Each large joint of a six-axis arm needs a rotating end that carries the next link. Datum: the reducer's output face, z = 0, z pointing outward.

- Reducer: 76 mm outside pilot, eight M5 threads on a 57 mm circle, a 4 mm pin midway between two of them. Its fixed body, 88 mm across, ends at z = -3. Behind that, eight fixed M4 screw heads on a 100 mm circle reach z = -13.
- A fast-turning bearing ring, 29 mm across, ends flush at z = 0.
- Housing: 110 mm bore with its mouth at z = -3.5. Keep wash water out.
- Next link: 102 mm socket, 13.5 mm deep from z = -3, with eight radial M4 x 12 countersunk screws at z = 4, a notch for a 4 mm pin between two of them at z = 0, and a 99 x 1.5 O-ring in its inner corner.
- An 18 mm cable tube ends at z = 7; 16 mm stays open for cables.
- Peak torque 157 N m.
- 120 a year.

Two fits and a seal on one axis make this a turned part, in 6061-T6 because the arm carries its weight. A 10 mm thick disc joins reducer and link.

Its 76.04 mm recess centres on the reducer. Recess and pin hole must go on together, so both are H7 and placed within 0.03 mm. At 157 N m the M5 circle carries 157 / 0.0285 = 5.5 kN, about 690 N of friction per screw. The heads are sunk, which leaves 4.7 mm under them.

The spigot is 101.92 mm across, and its 1.6 mm chamfer squeezes the O-ring into the socket's corner. Each radial screw takes 157 / 0.051 / 8 = 385 N in blind threads, so no water follows them inward. The hole for the link's pin is blind too. Its lowest line is level with the floor of the 89.5 mm hollow over the reducer's body, so the 7 mm hole of a 4 x 10 pin would run 0.75 mm past the hollow's wall with no metal between them, and water could creep in along the pin. The hole is therefore 5 mm deep, which leaves 1.25 mm of metal, and takes a 4 x 8 pin: 4.5 mm of it sits in the spigot, and 3.5 mm stands out into the link's notch.

Behind the spigot, a 109.6 mm rim reaches back over the reducer's body. Its groove, 3 mm wide, holds a lip seal against the housing. A relief 31 mm across clears the fast bearing ring.

The model, in FreeCAD:

```python
"""Large output flange. The reducer's output face, z = 0 in the brief, lies at z = 67 here; z points outward in both."""

import FreeCAD as App
import Part
from FreeCAD import Vector
from math import radians, tan

PITCH = {3: 0.5, 4: 0.7, 5: 0.8, 6: 1, 8: 1.25, 10: 1.5}  # ISO metric coarse
CLEAR = {3: 3.4, 4: 4.5, 5: 5.5, 6: 6.6, 8: 9, 10: 11}  # clearance holes
CAP_HEAD = {3: 5.5, 4: 7, 5: 8.5, 6: 10, 8: 13}  # ISO 4762
SLIP = 0.04
PIN_SLIP = 0.03
SPIGOT_SLIP = 0.08
BOND = 0.05
LEAD_IN = 0.5
BAND_T = 1
SEAL_CHAMFER = 1.6
LINK_PIN_L = 8  # the hole of a longer pin would open into the hollow over the reducer's body

face, branch_d = 64, 112
socket, spigot, band = 102, 13, 14
radial_m, radials, radial_l = 4, 8, 12
skirt = 110
gear_body, output, output_z = 88, 76, 67
out_m, outs, out_pcd = 5, 8, 57
rim, lip, bearing = 8, (3, 2.5), (25, 37, 7)
tube, tube_seat = 18, 7
pin = (4, 10)

band_d = branch_d - 2 * BAND_T
radial_z = band / 2  # the radial screws, behind the socket's face
pin_z = pin[0] / 2 + 1  # the clocking pin, behind the socket's face
pin_out = band_d - 1  # the diameter that its end reaches
tube_top = output_z + tube_seat
lip_z = face - rim + 1.6
out_seat = face + spigot - out_m - 0.3
output_bore = output + SLIP  # the flange's pilot; the reducer is bought to size, so the bore has the play


def circle_of(d, count, start=0.0, z=0.0):
    """Places on a pitch circle."""
    places = []
    for k in range(count):
        turn = App.Rotation(Vector(0, 0, 1), start + 360 * k / count)
        places.append(App.Placement(turn.multVec(Vector(d / 2, 0, z)), turn))
    return places


def radial(d, count, z, start=0.0):
    """Places round a cylinder, each with z pointing outward."""
    outward = App.Placement(Vector(0, 0, 0), App.Rotation(Vector(0, 1, 0), 90))
    return [at * outward for at in circle_of(d, count, start, z)]


def section(*corners):
    """Half the section of a round piece, from corners (diameter, z) or (diameter, z, chamfer)."""
    spots = [Vector(c[0] / 2, 0, c[1]) for c in corners]
    points = []
    for k, corner in enumerate(corners):
        if len(corner) > 2:
            for side in (spots[k - 1], spots[(k + 1) % len(spots)]):
                points.append(spots[k] + (side - spots[k]).normalize() * corner[2])
        else:
            points.append(spots[k])
    return Part.Face(Part.makePolygon(points + points[:1]))


def drilled(d, depth, counterbore=None):
    """A hole that runs down from its place, with a counterbore (across, deep) if one is given."""
    hole = Part.makeCylinder(d / 2, depth, Vector(0, 0, -depth))
    if counterbore:
        hole = hole.fuse(Part.makeCylinder(counterbore[0] / 2, counterbore[1], Vector(0, 0, -counterbore[1])))
        hole = hole.removeSplitter()
    return hole


def tapped(m, depth):
    """A blind thread that runs down from its place, with two pitches of core hole and the drill's point under it."""
    pitch = PITCH[m]
    core, floor = (m - pitch) / 2, -depth - 2 * pitch
    point = core / tan(radians(59))
    hole = Part.makeCylinder(m / 2, depth, Vector(0, 0, -depth))
    hole = hole.fuse(Part.makeCylinder(core, -floor, Vector(0, 0, floor)))
    hole = hole.fuse(Part.makeCone(core, 0, point, Vector(0, 0, floor), Vector(0, 0, -1)))
    return hole.removeSplitter()


def placed(hole, places):
    return [hole.transformed(at.toMatrix()) for at in places]


top, spigot_d = face + spigot, socket - SPIGOT_SLIP

# a rim with the seal's groove, the pilot on the reducer and the seat of the cable tube
rim_d, low, groove, root = skirt - 0.4, face - rim, lip[0], skirt - 2 * lip[1]
relief, tube_d = bearing[0] + 6, tube + BOND
profile = section(
    (tube - 2, tube_top), (tube_d, tube_top), (tube_d, output_z + 0.5, 0.3), (relief, output_z + 0.5), (relief, output_z),
    (output_bore, output_z), (output_bore, output_z - 2, 0.4), (gear_body + 1.5, output_z - 2), (gear_body + 1.5, low, LEAD_IN),
    (rim_d, low, LEAD_IN), (rim_d, lip_z), (root, lip_z), (root, lip_z + groove), (rim_d, lip_z + groove), (rim_d, face),
    (spigot_d, face), (spigot_d, top, SEAL_CHAMFER), (tube - 2, top, 1))
flange = profile.revolve(Vector(0, 0, 0), Vector(0, 0, 1), 360)

output_screw = drilled(CLEAR[out_m], top - output_z, counterbore=(CAP_HEAD[out_m] + 0.5, top - out_seat))
holes = placed(output_screw, circle_of(out_pcd, outs, 0, top))

# Between two of the screws: it clocks the flange on the reducer, and keeps the joint's zero when the flange has been off.
output_pin = drilled(pin[0] + PIN_SLIP, top - output_z)
holes += placed(output_pin, circle_of(out_pcd, 1, 180 / outs, top))

spigot_thread_depth = radial_l - (band_d - socket) / 2 + 1.5
holes += placed(tapped(radial_m, spigot_thread_depth), radial(socket, radials, face + radial_z, 180 / radials))

# the hole for the spigot's clocking pin
spigot_pin_depth = LINK_PIN_L - (pin_out - socket) / 2
holes += placed(drilled(pin[0], spigot_pin_depth + 0.5), radial(socket, 1, face + pin_z))

for hole in holes:
    flange = flange.cut(hole)

result = flange.removeSplitter()
Part.show(result)
```
